In a small wafer lock, this piece blocks the plug until a key draws it down flush, at a place where the key's blade is uncut: 1.8 mm thick, its edges 3.5 mm either side of the axis. It slides in a plug slot 1.0 mm thick, whose walls stand 2.6 mm left of the axis above a ledge 2.2 mm up and 2.9 mm below it, and on the right 4.7 mm down to a spring's seat 3.0 mm below the axis, then 2.6 mm. The spring, 1.8 mm across and 3.55 mm to the right, reaches 2.8 mm above the axis with the key out and must then hold the wafer 1.2 mm above flush. The plug is 12.3 to 12.5 mm across there, the body's channel 5.2 mm wide and 6.9 mm deep from the axis; two wafers share 1 N m, about 81 N each. Wafers for other cut depths use the same slots, and 400,000 of this one are needed yearly.

Blanked brass strip, 0.8 mm thick, slides freely in the 1.0 mm slot and suits the quantity. The window is pierced first, so one outline serves every cut depth and only the window's punch changes.

The plate is 5 mm wide and 11.3 mm long. Flush, its corners lie just inside the plug; 1.2 mm up, its end reaches 6.85 mm and stays short of the channel's floor. The window's sill lies 3.5 mm below the axis, on the uncut blade's edge, and its top at 4.9 mm clears the other edge.

A leg reaches 4.45 mm to the right and covers the spring. On the left a 0.3 mm barb, flat on top and ramped below, hooks under the ledge. To get past the ledge the wafer must step 0.2 mm aside, so below the leg its right edge is cut back by 0.2 mm, which gives 0.3 mm of room.

The bar over the window is 0.75 mm high and is squeezed endways: 81 / (0.75 × 0.8) = 135 MPa. With the wafer up, the bar's middle stands 0.9 mm beyond the end of the slot's walls, so the 1.2 mm limbs beside the window bend as well: 81 × 0.9 / (0.8 × 1.2² / 6) = 380 MPa. The strip must therefore be hard C260 brass, which yields near 430 MPa; half-hard, at about 360 MPa, is too soft.

CAD program (OpenSCAD, mm):

```openscad
// Shallow wafer.

$fn = 96;

BLADE_W = 7;
CUT_STEP = 0.55;
WAFER_T = 0.8;
WAFER_W = 5;
WAFER_L = 11.3;
WAFER_R = 0.3;
WINDOW_W = 2.6;
WINDOW_TOP = 4.9;
WINDOW_R = 0.25;
// the leg spans its spring
LEG_X = 4.45;
LEG_Y = 1.6;
LEG_H = 1.2;
// it hooks under a ledge of the slot
BARB = 0.3;
BARB_Y = 1;
BARB_L = 1.5;
RELIEF = 0.2;

eps = 0.01;

// The outline of a plate, with its low corner at x, y and its corners rounded to r.
module plate(x, y, width, height, r = 0) {
    translate([x + r, y + r])
        offset(r = r)
            square([width - 2 * r, height - 2 * r]);
}

// Its root reaches into the body by eps.
module barb() {
    translate([-WAFER_W / 2, BARB_Y])
        polygon([
            [eps, 0], [0, 0], [-BARB, 0], [-BARB, -BARB],
            [0, -BARB_L], [eps, -BARB_L]
        ]);
}

// The window's sill rides on a key cut of this depth.
module wafer(depth) {
    sill = depth * CUT_STEP - BLADE_W / 2;

    linear_extrude(height = WAFER_T, center = true)
        difference() {
            union() {
                // body
                plate(-WAFER_W / 2, -WAFER_L / 2, WAFER_W - RELIEF, WAFER_L, WAFER_R);
                // head
                plate(-WAFER_W / 2, LEG_Y, WAFER_W, WAFER_L / 2 - LEG_Y, WAFER_R);
                barb();
                // leg
                plate(0, LEG_Y, LEG_X, LEG_H);
            }
            // window
            plate(-WINDOW_W / 2, sill, WINDOW_W, WINDOW_TOP - sill, WINDOW_R);
        }
}

wafer(0);
```
